- In a rack that turns in a water bath, one arm locks four loaded carriers. This part holds the arm's spring catch, and helps tie the rack's ends together.
- Datum: the rack's axis, midway between its ends.
- End plates: 3 mm thick, inner faces 414 apart.
- The catch lies flat against this part's outer face, 180 from the axis. Its two M3 screws are 77 and 93 from the middle, at a height of 35.
- The catch must be free to bend from 15 above its screws.
- A full carrier bulges to 174 from the axis.
- With the rack upside down the arm pulls the catch toward the rack's top, along its length, with 103 N.
- Water at 60 °C; 100 off per year.

There are 6 mm between the bulging carrier and the catch's face, so the part has to be thin, and stiff in the direction of the pull. A flat bar on edge does both: 3 mm thick, 24 mm high, and 420 long, to end flush with the outer faces of the end plates.

The 103 N act 122 mm from one end. With the ends taken as free, that bends the bar by 103 x 292 x 122 / 414 = 8900 N mm, or 8900 / 288 = 31 MPa. The same strip laid flat would see about 250 MPa and yield.

It is laser-cut from 304 sheet, set into slots in the end plates and welded. The two M3 threads lie on its middle line, where bending is nil, and 3 mm gives them six turns. The bar ends 12 above the screws, so the catch bends freely from there.

The model, in build123d:

```python
"""Catch bar. The origin is the middle of its outer face, 180 from the rack's axis and 35 above it;
x runs along the axis, y toward the rack's top, and z outward."""

from build123d import *

RACK_SPAN = 414
RACK_T = 3
KEEPER_X = 85
CATCH_SCREWS = (-8, 8)
CATCH_BAR_W, CATCH_BAR_T = 24, 3
RACK_FACE = RACK_SPAN / 2 + RACK_T
UP = (Align.CENTER, Align.CENTER, Align.MIN)
DOWN = (Align.CENTER, Align.CENTER, Align.MAX)


def post(d, z0, z1, places=((0, 0),), mode=Mode.ADD):
    with Locations(*places), Locations((0, 0, min(z0, z1))):
        Cylinder(d / 2, abs(z1 - z0), align=UP, mode=mode)


def bore(d, z0, z1, places=((0, 0),)):
    post(d, z0, z1, places, Mode.SUBTRACT)


def pierce(d, places):
    """Holes through a sheet, one at each place on its face."""
    bore(d, -5, 5, places)


with BuildPart() as part:
    Box(2 * RACK_FACE, CATCH_BAR_W, CATCH_BAR_T, align=DOWN)
    pierce(3, [(KEEPER_X + dx, 0) for dx in CATCH_SCREWS])

result = part.part
```
